The spray head of a crop-spraying drone needs a housing that holds a small motor above a spinning disc and plugs onto a hollow stalk, so that it comes off for cleaning. Taking heights from the motor's lower face: the motor is 32 mm across and 36 mm high, with a 5 mm shaft that has a 5.75 mm collar below the face, two M3 threads 10 mm either side of it, a 4.6 mm liquid spout 10 mm off the axis at right angles to them, and an M3 thread in each flank at 29.9 mm; the stalk's 35.5 mm spigot ends at 24.4 mm and its shoulder sits at 38 mm, with a 3 mm sealing ring below it. The disc is 86 mm wide, turns at up to 15,000 rpm and has its rim's top 12.5 mm below the face. Liquid that gets inside must run out again, and 4,000 housings are needed a year.

One moulding in PA6-GF30 does the whole job: it resists rinsing, needs no coating, and its core draws straight out of the barrel.

The barrel is 40 mm outside, and its wall thins with the draft from 2.6 mm above the flare to 1.6 mm at the rim. It laps the stalk's spigot by 11 mm and stops 2.6 mm below the shoulder, where its rim squeezes the 3 mm ring. Two 3.2 mm side holes line up with the threads in the motor's flanks, so two screws hold the head on.

The motor stands on a 2 mm floor, which is pierced for the shaft, both screws and the spout. A further hole, 6 mm wide and 14.5 mm off the axis, drains the barrel. It opens the whole 1.5 mm gap beside the motor and by itself holds back less than 3 mm of clean water; above a 2.2 mm hole near the wall, half covered by the motor's edge, surface tension could keep it standing 11 mm deep. Even so the barrel doesn't run quite dry: the gap's wetted walls can add up to 9 mm to the 3 mm above the 6 mm hole, so about 2 ml may stay behind, which must be blown out through the hole with the head off.

At the floor the body flares to 64 mm, and below it to an 80 mm shroud over the disc. The shroud ends 2.5 mm above the rim, and the disc stands out 3 mm beyond it all round, so drops leave freely.

CAD program (FreeCAD, mm):

```python
"""Nozzle barrel. z points up; the motor's lower face, from which the brief takes heights, lies at z = -206."""

import math
import FreeCAD as App
import Part
from FreeCAD import Vector

RING_Z = -168
BARREL_D = 40
BARREL_WALL = 2
BARREL_LAP = 11
BARREL_FLOOR = -208
RING_GAP = 2.6
FLARE_D, SHROUD_D, SHROUD_Z = 64, 80, -213
SPINNER_SHAFT = 5
SPINNER_SCREW_Y = 10
FEED_X = -10
FEED_D = 4.6
DRAIN_X, DRAIN_D = 14.5, 6  # opens the whole gap between motor and wall
Y = Vector(0, 1, 0)


def tan(degrees):
    return math.tan(math.radians(degrees))


def spin(points):
    """Feature: the profile of (radius, height) points, turned about z."""
    corners = [Vector(r, 0, z) for r, z in points]
    profile = Part.Face(Part.makePolygon(corners + corners[:1]))
    return profile.revolve(Vector(0, 0, 0), Vector(0, 0, 1), 360)


SPIGOT_R, BARREL_TOP = BARREL_D / 2 - BARREL_WALL, RING_Z - RING_GAP
STALK_END = BARREL_TOP - BARREL_LAP
HEAD_SCREW_Z = BARREL_TOP - BARREL_LAP / 2
HEAD_HOLES = [Part.makeCylinder(3.2 / 2, 5, Vector(0, way * BARREL_D / 2, HEAD_SCREW_Z), Y * -way) for way in (1, -1)]  # two screws through barrel and stalk hold the spray head
SPINNER_Z = BARREL_FLOOR + BARREL_WALL
BARREL_PINS = [(0, 0, SPINNER_SHAFT + 1), (0, SPINNER_SCREW_Y, 3.4), (0, -SPINNER_SCREW_Y, 3.4), (FEED_X, 0, FEED_D + 0.2), (DRAIN_X, 0, DRAIN_D - 0.2)]


def barrel_blank():
    r, wall, flare, rim = BARREL_D / 2, BARREL_WALL, FLARE_D / 2, SHROUD_D / 2
    barrel = spin([(0, SPINNER_Z), (SPIGOT_R - 0.5, SPINNER_Z), (SPIGOT_R, STALK_END), (SPIGOT_R + 0.11, BARREL_TOP), (r - 0.3, BARREL_TOP), (r + 0.2, SPINNER_Z + 3), (r + 2, SPINNER_Z), (flare, BARREL_FLOOR), (flare, SHROUD_Z + 3),
                   (rim - 3, SHROUD_Z + 2), (rim, SHROUD_Z), (rim + 0.1, SHROUD_Z - 3), (rim - wall, SHROUD_Z - 3), (rim - wall - 1, SHROUD_Z), (flare - wall, SHROUD_Z + 1), (flare - wall - 0.5, BARREL_FLOOR - 1.5), (r, BARREL_FLOOR), (0, BARREL_FLOOR)])
    for x, y, d in BARREL_PINS:
        foot = (d + 0.2) / 2
        barrel = barrel.cut(Part.makeCone(foot, foot - wall * tan(0.6), wall, Vector(x, y, BARREL_FLOOR)))
    return barrel


blank = barrel_blank()
holes = HEAD_HOLES

result = blank.cut(holes)
Part.show(result)
```
